The fixed bottom tier of a small vibrating drive holds two leaf springs and stands on four M5 levelling screws at x = ±45, y = ±21.5 mm. The datum is the centre of its top face, with x along the feed. The leaves are 32 mm wide and lean 15° toward +x as they rise. Their inner faces cross the level z = −5 mm at x = −45.3 and +34.7 mm, where clamps 9 mm high hold each with two M4 bolts, 17 mm apart. An M6 countersunk limit screw comes up at x = 14, y = 0. Two earth wires come down at (−3, −4) and (−21.9, 4.5) and turn to M4 lugs under the plate, 23 mm from each drop. The first wire's upper lug is screwed to the underside of the tier above at (−26, −4), with a key that comes up through this plate. The host's M4 earth wire arrives at the +y side. The leaves carry 1.6 kg and 22 N of shake. Indoors, 200 a year.

I choose S235 plate, 10 mm thick. On the 15° slope that gives a seat 10.4 mm high, enough to back the 9 mm clamps fully.

The laser cuts the 104 × 55 mm outline and a 35 × 21 mm opening for the two wires and the key to the upper lug's screw, with at least 6 mm of room round each drop and round that screw's axis. The spring seats are then milled, because their angle and spacing set how the leaves stand. Each lies at the bottom of a notch 34 mm wide, which leaves 1 mm beside the leaf. At both ends only 2 mm of steel remains between notch and levelling thread.

The levelling holes are tapped, so a jam nut below can lock each screw. The limit screw's hole is tapped and countersunk from below. Two M4 threads take the lugs, and a third, 11 mm deep in the +y edge, takes the host's wire. Chrome plating finishes it.

CAD program (CadQuery, mm):

```python
"""Base plate 100. The host's earth wire comes to the far edge, +y (1) or -y (-1)."""

from math import cos, radians, sin, tan
import cadquery as cq

TAP_DRILL = {3: 2.5, 4: 3.3, 5: 4.2, 6: 5, 8: 6.8}
RUN_OUT = {3: 1.5, 4: 1.2, 5: 1.5, 6: 3}  # drilled beyond a blind thread, which itself runs two pitches or more past its screw's tip
COUNTERSINK = {4: 8.96, 6: 13.44}  # ISO 10642 head
LEAN = 15  # of the leaves, from upright
SLOPE, COS, SIN = tan(radians(LEAN)), cos(radians(LEAN)), sin(radians(LEAN))
LIMIT_X = 14  # a screw in the base stands free in a hole of the counter mass, and takes a push or knock
AIR_GAP = 0.8
NOTCH_PLAY = 1  # each side of a leaf in the base
MOUNT_FACE = 18  # where the magnet's foot bears
BRACKET_T = 8  # the armature bracket's thickness
PLATE_CORNER = 1
EARTH_SCREW = (4, 10)
EARTH_THREAD = 11  # in the base's far edge, for the host's earth wire
LUG_REACH = 14
LUG_D = 4.2
BOND_BEND = 9
BOND_RUN = LUG_REACH + BOND_BEND  # from a lug's screw to where its wire stands upright
COUNTER_BOND = (-26, -4)  # the screw under the counterweight bar
TOP_BOND = (4.5, 8.5)  # the screw on the armature bracket: its y, and how far it lies under the magnet's axis
BOND_ROOM = 6  # round wires, lugs and key, in the base's opening
BOND_TURNS = (35, 215)  # of the two lugs under the base


class Drive:
    """A size of drive. Its origin is the middle of the base plate's top; its pieces are drawn in place."""
    base_l: float
    base_w: float
    base_t: float  # the counterweight bar is as thick
    level_pitch: tuple
    level_screw: tuple  # screws are (thread, length)
    limit_screw: tuple
    earth_x: float  # of the host's earth screw
    span: float  # between the spring seats
    lean_x: float  # middle of that span at z = 0
    leaf_w: float
    bolt_pitch: float
    pack_bolt: tuple
    bolt_thread: float
    armature_t: float
    core: tuple  # E core: height, depth, stack
    foot: tuple  # the magnet's: thickness, width, height

    def __init__(self, **sizes):
        for name, value in sizes.items():
            setattr(self, name, value)

    def middle(self, z):
        return self.lean_x + z * SLOPE

    def seat_x(self, end, z):
        return self.middle(z) + end * self.span / 2

    def seat(self, end, z):
        """The spring seat at height z, at the left (-1) or right (1) end: x across the drive, z out of the face."""
        return cq.Plane((self.seat_x(end, z), 0, z), xDir=(0, end, 0), normal=(end * COS, 0, -end * SIN))

    lower_z = property(lambda d: -d.base_t / 2)
    notch_w = property(lambda d: d.leaf_w + 2 * NOTCH_PLAY)
    pole_x = property(lambda d: MOUNT_FACE - d.foot[0] - d.core[1])
    bracket_x = property(lambda d: d.pole_x - AIR_GAP - d.armature_t)
    leg_x = property(lambda d: d.bracket_x - BRACKET_T)
    drops = property(lambda d: [(COUNTER_BOND[0] + BOND_RUN, COUNTER_BOND[1]), (d.leg_x - LUG_D / 2, TOP_BOND[0])])  # where the bonding wires pass the base
    bond_holes = property(lambda d: [(x - BOND_RUN * cos(radians(turn)), y - BOND_RUN * sin(radians(turn))) for (x, y), turn in zip(d.drops, BOND_TURNS)])


SMALL = Drive(
    base_l=104, base_w=55, base_t=10, level_pitch=(90, 43), level_screw=(5, 70),
    span=80, lean_x=-4,
    leaf_w=32, bolt_pitch=17, pack_bolt=(4, 12),
    bolt_thread=8.5, limit_screw=(6, 25),
    earth_x=20,
    armature_t=5,  # armature
    core=(30, 20, 16), foot=(4, 31, 12))  # magnet


def pair(pitch):
    return (-pitch / 2, pitch / 2)


def across(pitch):
    return [(x, 0) for x in pair(pitch)]


def flank(side, half, x, z):
    """A place on a face that looks toward -y (-1) or +y (1), with z out of that face."""
    return cq.Plane((x, side * half, z), xDir=(1, 0, 0), normal=(0, side, 0))


def blind_thread(body, plane, points, size, depth):
    """A tapped hole under each of the points on a plane."""
    return (
        body.copyWorkplane(cq.Workplane(plane))
        .pushPoints(points)
        .cboreHole(TAP_DRILL[size], size, depth, depth + RUN_OUT[size])
    )


d = SMALL
far = 1

(right, _), (left, _) = d.drops
left = min(left, COUNTER_BOND[0])

opening = (  # for the bonding wires
    cq.Workplane("XY")
    .center((left + right) / 2, 0)
    .rect(right - left + 2 * BOND_ROOM, 2 * (TOP_BOND[0] + BOND_ROOM))
    .extrude(-d.base_t)
    .edges("|Z")
    .fillet(BOND_ROOM)
)
base = (
    cq.Workplane("XY")
    .rect(d.base_l, d.base_w)
    .extrude(-d.base_t)
    .edges("|Z")
    .chamfer(PLATE_CORNER)
    .cut(opening)
)

seats = [d.seat(-1, d.lower_z), d.seat(1, d.lower_z)]
for seat in seats:  # a notch down to each spring seat
    base = base.cut(cq.Workplane(seat).rect(d.notch_w, d.base_l).extrude(d.base_l))
for seat in seats:  # two threads in each
    base = blind_thread(base, seat, across(d.bolt_pitch), d.pack_bolt[0], d.bolt_thread)

base = (
    base.copyWorkplane(cq.Workplane("XY"))
    .rarray(*d.level_pitch, 2, 2)
    .hole(d.level_screw[0])
    .pushPoints(d.bond_holes)
    .hole(EARTH_SCREW[0])
)
base = blind_thread(base, flank(far, d.base_w / 2, d.earth_x, d.lower_z), [(0, 0)], EARTH_SCREW[0], EARTH_THREAD)

underside = cq.Plane((LIMIT_X, 0, -d.base_t), xDir=(1, 0, 0), normal=(0, 0, -1))
base = (
    base.copyWorkplane(cq.Workplane(underside))
    .pushPoints([(0, 0)])
    .cskHole(d.limit_screw[0], COUNTERSINK[d.limit_screw[0]], 90)  # tapped
)

result = base
```
